Breakers and load terminals in a generator's terminal box must stand 30 mm in front of a 3 mm steel wall. The wall has M5 threads. Eight identical distance pieces do this in each set, so 2,400 a year.

Four sit behind a standard 35 x 7.5 mm DIN rail, whose back is about 25 mm wide and 1 mm thick. Four sit behind the arms of an insulating block. Those arms are 21 mm wide, their seat for the screw head is 5 mm thick, and each screw's axis is 12 mm from the side of the main breaker. M5 x 40 screws pass through from the front.

Each screw clamps with about 3 kN. Breakers are snapped on and levered off, cables pull, and everything shakes at 25 and 50 Hz. The air is damp at times.

The length is given, 30 mm, so the choice is the diameter. A 20 mm bar fits behind both the rail and the 21 mm arms. Beside the main breaker its edge stays 12 - 10 = 2 mm clear. A wide foot matters more than strength here, because it keeps the rail from rocking when a breaker is levered off.

The piece is sawn from round S235 bar, drilled through at 5.5 mm, tumbled and zinc-plated. It has no thread, so one screw clamps rail, spacer and wall together. Under 3 kN its section of 290 mm² carries 10 MPa.

The M5 x 40 screw suits both places. Behind the rail 40 - 1 - 30 = 9 mm remain for the wall, and under the block's seat 5 mm. Both pass right through the 3 mm thread.

The part in build123d (millimetres):

```python
"""Rail spacer."""

from functools import cache
from build123d import *

POST_D = 20
RAIL_SPACER = 30
ADD = Mode.ADD
CUT = Mode.SUBTRACT
X, Y, Z = Vector(1, 0, 0), Vector(0, 1, 0), Vector(0, 0, 1)


def across(axis, at):
    return {"X": Plane.YZ.offset(at), "Y": Plane.XZ.offset(-at), "Z": Plane.XY.offset(at)}[axis]


def way_of(axis):
    return {"X": X, "Y": Y, "Z": Z}[axis]


def disc(d, at=(0, 0)):
    return Face(Wire.make_circle(d / 2, Plane.XY.shift_origin(at)))


def prism(axis, start, end, sections, mode=ADD, draft=0):
    """Extrudes sections along an axis; with draft they narrow towards the end."""
    sections = sections if isinstance(sections, list) else sections.faces()
    sketch = [across(axis, start) * s for s in sections]
    way = way_of(axis) * (1 if end > start else -1)
    extrude([s if s.normal_at().dot(way) > 0 else -s for s in sketch], abs(end - start), way, taper=draft, mode=mode)


def boss(axis, start, end, d, *centres, mode=ADD):
    prism(axis, start, end, [disc(d, c) for c in centres or [(0, 0)]], mode)


def holes(axis, start, end, d, *centres):
    boss(axis, start, end, d, *centres, mode=CUT)


CLEAR = {4: 4.5, 5: 5.5, 6: 6.6, 8: 9, 10: 11, 12: 13.5}


@cache
def make_ring(d, bore, length):
    """A plain ring that stands on z = 0."""
    with BuildPart() as part:
        boss("Z", 0, length, d)
        holes("Z", 0, length, bore)
    return part.part


result = make_ring(POST_D, CLEAR[5], RAIL_SPACER)
```
